A robot's touchscreen hangs on two metal arms that come out through slots in its round belly. A shroud must hide the slots and guide the screen's leads. It carries none of the screen's weight.

Datum: the robot's upright axis, at the arms' mid-height.

- Arms: upright plates 50 mm high, outer faces 226 apart. A cross-piece joins them from 250 ahead of the axis.
- Belly radius: 233 at 70 below, 217 at 15 below, 197 at 40 above.
- M3 inserts in the belly, on both sides of the front: 35 degrees, 48 above; 41 degrees, 1 below; 29 degrees, 50 below.
- A cable hole of 26, 82 to the left and 2 below.
- A removable oval grille, 258 wide and 392 high, reaches up to 46 below on the centreline. It must come off with the shroud in place.
- Hands will knock against it. 20 a year.

The shroud has to follow a double-curved belly and turn into a rectangular box. At 20 a year I sinter it in PA12 and paint it; no mould is needed for the curved back.

A 4 mm flange lies on the belly. Six M3 screws hold it, their heads sunk by 1 mm. Its lower edge is cut away round the grille with 1 mm to spare, so the grille lifts off alone.

The box has 3 mm walls and tapers to 246 x 72 at its mouth. Inside the mouth the arms keep 7 mm at the sides and 6 mm below, so a bent arm or a knocked shroud does not touch. The leads run between the arms to the cable hole.

The mouth ends 235 ahead of the axis, 15 short of the cross-piece. The box is blended into the flange. Under the box the flange reaches 227 ahead; the blend takes 5 mm of wall beyond that and the rim's rounding 1, so a mouth at 230 would be 3 mm too short for both.

Hands reach the flange's outer edge, the cut-out for the grille and the mouth's rim, and would knock on any edge left square. So the flange's rounding of 2.5 runs on round the cut-out, and both edges of the rim are rounded by 1.

CAD program (build123d, mm):

```python
"""Screen bracket. A flange that follows the belly, and a tapered box round the screen's arms.

The z axis is the robot's upright axis, and the front faces -y. z = 0 is the floor, 540 below the arms' mid-height.
"""

import math
from functools import cache
from build123d import *

BELLY_D = 505
SKIRT_Z, BELLY_Z, WAIST_Z, HEAD_Z = 40, 305, 628, 838
HOOD_R = 156
SKIN = ((SKIRT_Z, 200), (100, 220), (150, 234), (200, 244), (255, 250.5), (BELLY_Z, BELLY_D / 2), (355, 251), (410, 245), (470, 233),
        (525, 217), (580, 197), (WAIST_Z, 180), (682, 165), (740, 157.5), (790, HOOD_R), (HEAD_Z, HOOD_R))  # height, radius
WALL = 3
GRILLE_SIZE, GRILLE_Z = (129, 196), 298  # half axes, centre
FLANGE_W, FLANGE_Z, FLANGE_T, FLANGE_ROUND, BOX_BLEND = 292, (481, 596), 4, 2.5, 4
CUTOUT_R, RIM_ROUND = 10, 1  # the corners where the grille's cut-out meets the flange's lower edge; the mouth's rim
BOX_ROOT, BOX_MOUTH, BOX_Y, BOX_Z = (264, 84), (246, 72), (-120, -235), 542
FLANGE_SCREWS = ((35, 588), (41, 539), (29, 490))  # azimuth, height
SIDES = (-1, 1)
UP = (0, 0, 1)


def facing(origin, way, x_dir=None):
    """A place whose z axis points the given way."""
    return Plane(origin, x_dir or ((1, 0, 0) if abs(Vector(way).normalized().X) < 0.9 else (0, 1, 0)), way).location


def lifted(places, height):
    return [place * Pos(0, 0, height) for place in places]


def peg(places, d, start, end, mode=Mode.ADD):
    """A cylinder along each place's z axis."""
    with Locations(*lifted(places, (start + end) / 2)):
        Cylinder(d / 2, abs(end - start), mode=mode)


def bore(places, d, start, end):
    peg(places, d, start, end, Mode.SUBTRACT)


@cache
def meridian(rows, offset):
    """The profile through rows, offset square to itself; its parameter is the height."""
    def through(points, slopes):
        return Edge.make_spline([Vector(r, 0, z) for z, r in points], [Vector(s, 0, 1) for s in slopes], parameters=[z for z, _ in points], scale=False)
    ends = [(b[1] - a[1]) / (b[0] - a[0]) for a, b in (rows[:2], rows[-2:])]
    curve = through(rows, ends).geom_adaptor()
    return through([(z, r + offset * math.hypot(1, curve.DN(z, 1).X())) for z, r in rows], ends)


def radius(z, offset=0, rows=SKIN):
    return meridian(rows, offset).geom_adaptor().Value(z).X()


def spot(azimuth, z, offset=0, rows=SKIN):
    """A place on the skin, its z axis outward and its x axis level."""
    r, slope = radius(z, offset, rows), meridian(rows, offset).geom_adaptor().DN(z, 1).X()
    return Rot(0, 0, azimuth) * facing((0, -r, z), (0, -1, -slope), (1, 0, 0))


def skin_section(offset, low, high, rows=SKIN, domed=False):
    """Half the robot body's upright section between two heights."""
    heights = [low, *(z for z, _ in rows if low < z < high), high]
    slopes = [Vector(meridian(rows, offset).geom_adaptor().DN(z, 1).X(), 0, 1) for z in (low, high)]
    side = Edge.make_spline([Vector(radius(z, offset, rows), 0, z) for z in heights], slopes, parameters=heights, scale=False)
    top = Vector(0, 0, high + (HOOD_R + offset) * domed)
    crown = Edge.make_tangent_arc(side @ 1, UP, top) if domed else Edge.make_line(side @ 1, top)
    return Face(Wire([side, crown, Edge.make_line(top, (0, 0, low)), Edge.make_line((0, 0, low), side @ 0)]))


@cache
def skin(offset, low=SKIRT_Z, high=WAIST_Z, rows=SKIN, domed=False):
    """The robot body's solid of revolution."""
    return Solid.revolve(skin_section(offset, low, high, rows, domed), 360, Axis.Z).rotate(Axis.Z, 27)


FRONT = Plane.XZ
FLANGE_SPOTS = [spot(s * a, z) for s in SIDES for a, z in FLANGE_SCREWS]

def funnel(wall):
    with BuildPart() as box:
        for size, y in zip((BOX_ROOT, BOX_MOUTH), BOX_Y):
            with BuildSketch(FRONT.offset(-y)):
                with Locations((0, BOX_Z)):
                    RectangleRounded(size[0] - 2 * wall, size[1] - 2 * wall, 6 - wall)
        loft()
    return box.part
with BuildPart() as bracket:
    with BuildSketch(FRONT.offset(100)):
        with Locations((0, sum(FLANGE_Z) / 2)):
            RectangleRounded(FLANGE_W, FLANGE_Z[1] - FLANGE_Z[0], 14)
        with Locations((0, GRILLE_Z)):  # the cut-out, 1 clear of the grille; the ellipse starts at its foot, off the flange
            Ellipse(GRILLE_SIZE[1] + 1, GRILLE_SIZE[0] + 1, rotation=-90, mode=Mode.SUBTRACT)
    extrude(amount=150)
    # with its corners eased, the flange's rounding runs on round the cut-out
    fillet([edge for edge in bracket.edges().filter_by(Axis.Y) if abs(edge.center().X) < GRILLE_SIZE[0]], CUTOUT_R)
    add(skin(FLANGE_T), mode=Mode.INTERSECT)
    outside = lambda: bracket.faces().filter_by(GeomType.REVOLUTION).sort_by(SortBy.AREA)[-1]
    fillet(outside().edges(), FLANGE_ROUND)
    add(funnel(0))
    fillet(outside().inner_wires()[0].edges(), BOX_BLEND)
    add([funnel(WALL), skin(0)], mode=Mode.SUBTRACT)
    fillet(bracket.faces().filter_by(GeomType.PLANE).sort_by(Axis.Y)[0].edges(), RIM_ROUND)  # both edges of the mouth's rim
    bore(FLANGE_SPOTS, 6.6, FLANGE_T - 1, 12)
    bore(FLANGE_SPOTS, 3.4, -1, FLANGE_T - 0.5)

result = bracket.part
```
